Just before the cut, this piece holds the five roller bearings that turn a band saw's 13 x 0.65 mm band upright, and it must let the band be squared to the vise. From the band's middle between the side rollers, with x toward the cut and z up, two posts with 7 mm shanks stand 8.33 mm to either side, the adjustable one with its shank at x -0.5, and their rollers reach up to z 6; the back roller, 16 mm across and 5.5 mm wide with shims, turns on a 5 mm pin at x 7, z 14.5; the carrying arm has a flat face at x -20 with an M8 thread at z 40.5; and a sheet guard lies on the near side, 18 mm from the band. Feed lifts the back roller with an estimated 100 N, the band's twist adds 0.6 N·m, chips are dry, and 2,000 are made yearly.

All five rollers must keep their places to one another, so a single grey iron casting holds them. It is milled on its working faces, reamed for posts and pin, and painted.

The head is squared by turning it about the arm's M8 screw, whose axis is parallel to the band. An upright eye, 28 mm wide and 13 mm thick with a 9 mm hole, allows this, and the screw's friction then holds the 0.6 N·m. Feed bends the eye by only 100 x 20.5/535 = 3.8 MPa, taken across its hole.

The body's underside lies at z 7. That is 1 mm above the side rollers and 0.5 mm above the band's back, which only the back roller touches. A slot 5.6 mm wide takes this roller with its shims and leaves 2 mm of iron to each post's bore. The body is 16.5 mm high, which guides each 7 mm shank over more than twice its diameter. M4 screws from the sides lock the posts, and two M3 threads in the near side hold the guard.

The model, in CadQuery:

```python
"""Front guide head."""

from math import radians, tan
import cadquery as cq

DRAFT = 1.5
LEAN_STOCK = 2
BAND_W = 13
BAND_T = 0.65
HEAD_X, HEAD_HALF, HEAD_Z = (-31, 15.5), 18, (7, 23.5)
EYE_X = -20
EYE_Z = 40.5
EYE_D = 28
EYE_T = 13
EYE_LEDGE, HEAD_SLOT, HEAD_SLOT_X = HEAD_Z[1] + 0.5, 5.6, -2
ROLLER_BORE = 5
ROLLER_D = 16
POST_D = 7
THROW = 0.5
ROLLER_Y = (ROLLER_D + BAND_T) / 2
BACK_ROLLER = (7, (ROLLER_D + BAND_W) / 2)
POST_SCREW_Z = 19.5
SHIELD_TAP = 6
SHIELD_SCREWS = [(-27, 11), (-19, 11)]
PITCH = {3: 0.5, 4: 0.7, 5: 0.8, 6: 1, 8: 1.25, 10: 1.5, 12: 1.75}
CORE = {3: 2.5, 4: 3.3, 5: 4.2, 6: 5, 8: 6.8, 10: 8.5}
CLEAR = {3: 3.4, 4: 4.5, 5: 5.5, 6: 6.6, 8: 9, 10: 11}
PIN_GRIP = 0.014


def block(xs, ys, zs):
    return cq.Workplane("XY", origin=(xs[0], ys[0], zs[0])).box(
        xs[1] - xs[0], ys[1] - ys[0], zs[1] - zs[0], centered=False
    )


def guide_eye():
    """The eye across the head; both flanks widen downwards by the draft."""
    r = EYE_D / 2
    bottom, top = HEAD_Z[1] - 1, EYE_Z + r
    lean = (top - bottom + 2) * tan(radians(DRAFT))
    x0, x1 = EYE_X - LEAN_STOCK, EYE_X + EYE_T + LEAN_STOCK
    flanks = (
        cq.Workplane("XZ")
        .polyline([(x0 - lean, bottom - 1), (x1 + lean, bottom - 1), (x1, top + 1), (x0, top + 1)])
        .close()
        .extrude(HEAD_HALF, both=True)
    )
    return (
        cq.Workplane("YZ", origin=(x0 - lean, 0, 0))
        .polyline([(-r - 0.7, bottom), (r + 0.7, bottom), (r - 0.3, top), (0.3 - r, top)])
        .close()
        .extrude(x1 - x0 + 2 * lean)
        .faces(">Z")
        .edges("|X")
        .fillet(r - 0.5)
        .intersect(flanks)
    )


# head with the eye on top, rounded where they meet
head = (
    block(HEAD_X, (-HEAD_HALF, HEAD_HALF), HEAD_Z)
    .edges("|Z")
    .fillet(1.5)
    .union(guide_eye())
    .edges(
        cq.selectors.BoxSelector(
            (EYE_X - 4, -HEAD_HALF + 1, HEAD_Z[1] - 0.1),
            (EYE_X + EYE_T + 4, HEAD_HALF - 1, HEAD_Z[1] + 0.1),
        )
    )
    .fillet(2)
)

# eye faces and bore
for xs in ((HEAD_X[0], EYE_X), (EYE_X + EYE_T, HEAD_X[1])):
    head = head.cut(block(xs, (-HEAD_HALF, HEAD_HALF), (EYE_LEDGE, EYE_Z + EYE_D)))
head = head.cut(cq.Workplane("YZ", origin=(EYE_X, 0, EYE_Z)).circle(CLEAR[8] / 2).extrude(EYE_T))

# slot for the back roller, and the hole for its pin
head = head.cut(block((HEAD_SLOT_X, HEAD_X[1]), (-HEAD_SLOT / 2, HEAD_SLOT / 2), (0, EYE_LEDGE)))
head = head.cut(
    cq.Workplane("XZ")
    .center(*BACK_ROLLER)
    .circle((ROLLER_BORE - PIN_GRIP) / 2)
    .extrude(HEAD_HALF, both=True)
)

# roller posts and their screws
head = head.cut(
    cq.Workplane("XY")
    .pushPoints([(0, -ROLLER_Y), (-THROW, ROLLER_Y)])
    .circle(POST_D / 2)
    .extrude(EYE_LEDGE)
)
head = head.cut(cq.Workplane("XZ", origin=(0, -ROLLER_Y, POST_SCREW_Z)).circle(4 / 2).extrude(HEAD_HALF))
head = head.cut(cq.Workplane("XZ", origin=(-THROW, ROLLER_Y, POST_SCREW_Z)).circle(4 / 2).extrude(-HEAD_HALF))

# blind shield threads with their core holes three pitches deeper
for d, depth in ((3, SHIELD_TAP), (CORE[3], SHIELD_TAP + 3 * PITCH[3])):
    head = head.cut(
        cq.Workplane("XZ", origin=(0, -HEAD_HALF, 0))
        .pushPoints(SHIELD_SCREWS)
        .circle(d / 2)
        .extrude(-depth)
    )

result = head
```
